If both supplies are dead, somebody throws the transfer switch by hand with a loose handle. You design its core. One end plugs into a socket on the switch's lever: a 5.2 mm bore, 11 mm deep, whose mouth is 64 mm from the lever's pivot. A soft grip, 9 mm in outside diameter, is moulded over the rest and leaves the last 18 mm bare. A gloved hand needs about 110 mm of grip. Throwing the switch takes little, but a careless hand may push sideways with 100 N, 140 mm from the pivot, and the handle must not stay bent. It is stored in the outdoor box for years. We make 3,000 switches a year, one handle each.

The push acts 140 - 64 = 76 mm beyond the socket's mouth, so the rod bends there with 7.6 N m. In a 5 mm rod, which the bore dictates, that is 32 x 7,600 / (π x 5³) = 620 MPa. Mild steel would stay bent. Hard-drawn spring wire takes it and springs back.

The wire is straightened and cut to 135 mm: 18 mm bare and 117 mm inside the grip, enough for a gloved hand. Both ends have a 0.5 mm chamfer, which helps the tip into the socket in the dark. The rod is zinc plated against damp, and baked afterwards, because plating can make hard wire brittle.

The model, in build123d:

```python
"""Handle rod."""

from build123d import *

HANDLE_D = 5
HANDLE_L = 135
HANDLE_CHAMFER = 0.5


def discs(d, places=((0, 0),)):
    with BuildSketch() as sketch:
        with Locations(*places):
            Circle(d / 2)
    return sketch.sketch


def pad(sketch, start, end, along="z", draft=0, mode=Mode.ADD):
    """Extrudes a sketch from start to end, narrowing by the draft. Along x the sketch is (y, z), along y it is (x, z)."""
    plane, way = {"x": (Plane.YZ, 1), "y": (Plane.XZ, -1), "z": (Plane.XY, 1)}[along]
    with BuildPart() as feature:
        extrude(sketch, amount=abs(end - start), dir=(0, 0, 1), taper=draft)
        if way * (end - start) < 0:
            mirror(about=Plane.XY, mode=Mode.REPLACE)
    add(plane.offset(way * start).location * feature.part, mode=mode)


with BuildPart() as rod:
    pad(discs(HANDLE_D), 0, HANDLE_L)
    chamfer(rod.edges().filter_by(GeomType.CIRCLE), HANDLE_CHAMFER)

result = rod.part
```
